The injector is the tube that carries CO2 down into the water of a soda maker. Measure from its seat on the block above, downward.

- The block has an M12 x 1 thread, 19.5 mm deep, going up from the seat. An 11 x 1.5 O-ring lies in a recess there, 14.4 mm across and 1.2 mm deep.
- Gas arrives at up to 115 bar, and the whole tube sees it.
- The lower end takes a separate nozzle, 5 mm long, with a spigot 4.65 mm across and 2 mm long that is welded in by ultrasound.
- The water line is 46 mm down. The nozzle's tip must be at least 20 mm under it, also when someone fills the bottle 20 mm short.
- The bottle's neck, 31 mm inside, passes over the tube each time.
- Visible, and in contact with drinking water.
- It has to be tightened with a normal spanner. 100,000 a year.

Reaching 20 mm under a line that may itself be 20 mm low takes at least 86 mm with the nozzle. I make the tube 83 mm, so the tip is at 88 mm.

It is moulded in acetal. A bore right through is 101 mm long with the thread, far too slender for one core pin. Two pins meet inside instead: 5.4 mm across and 56 mm long from the top, 4.4 mm and 45 mm from the bottom, each little more than ten diameters long. This is also why the nozzle has to be a separate piece.

The outside tapers from 9 to 7.3 mm, which gives draft and lets the neck pass easily. The tip has the thinnest wall, 1.5 mm, and at 115 bar it sees about 25 MPa as a thick tube, well under acetal's yield of about 65.

A 17 mm hexagon, 2.5 mm thick, takes the spanner and closes the O-ring's recess. The thread is cut after moulding, with a 2 mm relief next to the hexagon.

The part in FreeCAD (millimetres):

```python
"""Injector."""

from math import cos, radians, sin, tan

import FreeCAD as App
import Part
from FreeCAD import Vector

FINE_DRAFT = 0.6
INJECTOR_D = 9
INJECTOR_L = 83
FINE_D = 12
FINE_RELIEF_D = 10.6
FINE_RELIEF_L = 2
INJECTOR_BORE, TIP_BORE, TIP_BORE_L, INJECTOR_THREAD, HEX_AF, HEX_H = 5.4, 4.4, 45, 18, 17, 2.5


def lean(height, angle=FINE_DRAFT):
    return abs(height) * tan(radians(angle))


def turned(points):
    """A solid turned about Z from (radius, z) points."""
    outline = Part.makePolygon([Vector(r, 0, z) for r, z in points + points[:1]])
    return Part.Face(outline).revolve(Vector(0, 0, 0), Vector(0, 0, 1), 360)


chamfer = (FINE_D - FINE_RELIEF_D) / 2
bore_step = TIP_BORE_L - INJECTOR_L

body = turned([
    (0, -INJECTOR_L),
    (INJECTOR_D / 2 - lean(INJECTOR_L - HEX_H), -INJECTOR_L),
    (INJECTOR_D / 2, -HEX_H),
    (FINE_RELIEF_D / 2, 0),
    (FINE_RELIEF_D / 2, FINE_RELIEF_L),
    (FINE_D / 2, FINE_RELIEF_L),  # the thread is cut after moulding
    (FINE_D / 2, INJECTOR_THREAD - chamfer),
    (FINE_D / 2 - chamfer, INJECTOR_THREAD),
    (0, INJECTOR_THREAD),
])

bore = turned([
    (0, -INJECTOR_L),
    (TIP_BORE / 2, -INJECTOR_L),
    (TIP_BORE / 2 - lean(TIP_BORE_L), bore_step),
    (INJECTOR_BORE / 2 - lean(INJECTOR_THREAD - bore_step), bore_step),
    (INJECTOR_BORE / 2, INJECTOR_THREAD),
    (0, INJECTOR_THREAD),
])

hex_r = HEX_AF / 2 / cos(radians(30))
corners = [
    Vector(hex_r * cos(radians(a)), hex_r * sin(radians(a)), -HEX_H)
    for a in range(0, 360, 60)
]
hexagon = Part.Face(Part.makePolygon(corners + corners[:1])).extrude(Vector(0, 0, HEX_H))

result = hexagon.fuse(body).cut(bore).removeSplitter()
Part.show(result)
```
